Background: a servo motor's rotor has eight magnet poles in two rows along the shaft. To cut cogging, the rows must stand 7.5° apart. This sheet, stacked into two bonded packs of 25, carries the magnets and returns their flux. 600,000 a year.

- Shaft: seat 20.04 mm in diameter, with one straight groove 3 mm wide and 1.2 mm deep along it.
- Magnets: arcs 3 mm thick covering 39° each, eight a row, glued on at an inner radius of 15.53 mm. They must be evenly spaced while the glue sets.
- Each pack is 12.7 mm long.
- Peak torque 3.61 N m, reversing; speed up to 5000 rpm.
- Every gram far from the axis slows the machine's moves.
- The field in the rotor is nearly steady.
- One stamping tool should serve both packs.

Because the field hardly changes here, 0.5 mm M400-50A is good enough and needs fewer sheets than a thinner grade. The sheets come off a progressive die and are phosphate-coated.

One tool makes both rows by being off-centre on purpose. A tab in the bore, 2.95 mm wide and 1 mm high, sits 3.75° from a pole's middle. The second pack goes on turned over, which puts its poles 3.75° to the other side, 7.5° in all, with both tabs in the one groove. At peak torque the tabs share 3.61 / 0.0095 = 380 N, under 8 N a sheet.

The 20 mm bore is a 0.04 mm press fit. On the 31 mm rim, eight nibs 1.3 mm wide and 0.8 mm high stand in the 1.6 mm gaps between magnets and space them.

A 2.5 mm hole lies under the middle of each pole. Together the holes take 7.5 g out of the 50 sheets at 12.7 mm radius.

The model, in CadQuery:

```python
"""Rotor lamination. Nibs space the magnets; a hole under each pole lowers the inertia."""

import cadquery as cq

POLES = 8
CORE_D = 31
CORE_BORE = 20
NIB_W, NIB_H, NIB_CORNER, CORE_HOLE_D, CORE_HOLE_R = 1.3, 0.8, 0.3, 2.5, 12.7
SKEW = 7.5
ROTOR_SHEET_T = 0.5
TAB_W = 2.95
TAB_H = 1


def rotor_bore():
    tab = (
        cq.Workplane("XY")
        .center(CORE_BORE / 2, 0)
        .rect(2 * TAB_H, TAB_W)
        .extrude(ROTOR_SHEET_T)
        .edges("|Z")
        .fillet(NIB_CORNER)
    )
    return cq.Workplane("XY").circle(CORE_BORE / 2).extrude(ROTOR_SHEET_T).cut(tab)


nibs = (
    cq.Workplane("XY")
    .polarArray(CORE_D / 2, SKEW / 2 + 180 / POLES, 360, POLES)
    .rect(2 * NIB_H, NIB_W)
    .extrude(ROTOR_SHEET_T)
    .edges("|Z")
    .fillet(NIB_CORNER)
)

lamination = (
    cq.Workplane("XY")
    .circle(CORE_D / 2)
    .extrude(ROTOR_SHEET_T)
    .union(nibs)
    .cut(rotor_bore())
    .polarArray(CORE_HOLE_R, SKEW / 2, 360, POLES)
    .circle(CORE_HOLE_D / 2)
    .cutThruAll()
)

result = lamination
```
